- Needed: 600 a year, four for each demolition machine, as the main pivots of its arm.
- Fork: two walls, 125 mm apart inside and 165 mm outside, bored 40 mm H8.
- Between them turns a hub with two flanged bushes, 40 mm bore and 26 mm long, one at each end. The space between the bushes is the grease store.
- On one outer face of the fork a fixed block, 6 mm high, stands 22.5 mm from the pivot's axis. It is there to keep the pin from turning.
- Load: up to 80 kN across the pivot, with shocks.
- Dust, water and rubble. Grease must go in from outside, through a fitting that rubble can't knock off.

The load passes from each fork wall to the nearest bush, whose middle lies about 24 mm further in. Half of 80 kN on that lever is 0.95 kN m, which bends a 40 mm pin to about 151 MPa. That leaves room in 42CrMo4 for shocks and for the notch of the grease hole. The pin is turned, induction hardened, ground to 39.95 mm and plated.

The head is 56 × 6 mm. A flat on it, 22 mm from the axis, faces the fixed block with 0.5 mm play, so the bushes take the wear and not the fork.

Grease enters through an M10 × 1 nipple, sunk in an 18 mm well in the head. A 9 mm bore leads it to a 4 mm cross hole near the middle, between the bushes. The far end is tapped M10 for an end washer. The shank is 0.8 mm longer than the fork, so that screw can't pull the walls together.

The model, in build123d:

```python
"""Arm pin."""

from collections import namedtuple
from build123d import *

Pin = namedtuple("Pin", "d grip head head_t thread flat", defaults=[0])  # flat: on the head, from the axis
ARM_PIN = Pin(40, 165, 56, 6, 10, 22)
PIN_PLAY = 0.05  # f7 in H8
PIN_FLOAT = 0.8  # so that the end washer seats on the pin, and leaves the fork unbent
PIN_RELIEF = (2.5, 0.5)  # width and depth of the grinding relief
NIPPLE_D = 10
NIPPLE_TAP = 12
NIPPLE_WELL, NIPPLE_H = 18, 3  # it lies sunk in the pin's head
GREASE_WAY, GREASE_OUTLET, OUTLET_OFF_MIDDLE = 9, 4, 6
TAP_DEPTH = 26
LEAD_IN = 1
BASE = (Align.CENTER, Align.CENTER, Align.MIN)
HANG = (Align.CENTER, Align.CENTER, Align.MAX)
size = ARM_PIN

radius, length = (size.d - PIN_PLAY) / 2, size.grip + PIN_FLOAT
with BuildPart() as pin:
    Cylinder(radius, length, align=BASE)
    Cylinder(size.head / 2, size.head_t, align=HANG)
    ends = pin.edges().filter_by(GeomType.CIRCLE).group_by(Axis.Z)
    chamfer(ends[0] + ends[-1], LEAD_IN)
    with BuildSketch():
        Circle(size.d / 2)
        Circle(size.d / 2 - PIN_RELIEF[1], mode=Mode.SUBTRACT)
    extrude(amount=PIN_RELIEF[0], mode=Mode.SUBTRACT)
    with Locations((0, 0, length)):
        Hole(size.thread / 2, TAP_DEPTH)
    if size.flat:
        split(bisect_by=Plane.YZ.offset(size.flat), keep=Keep.BOTTOM)
        outlet = size.grip / 2 - OUTLET_OFF_MIDDLE
        with Locations(Pos(0, 0, -size.head_t) * Rot(180, 0, 0)):
            CounterBoreHole(GREASE_WAY / 2, NIPPLE_D / 2, NIPPLE_TAP, size.head_t + outlet + GREASE_OUTLET)
            Hole(NIPPLE_WELL / 2, NIPPLE_H)
        with Locations(Pos(0, 0, outlet) * Rot(0, 90, 0)):
            Cylinder(GREASE_OUTLET / 2, radius, align=BASE, mode=Mode.SUBTRACT)

result = pin.part
```
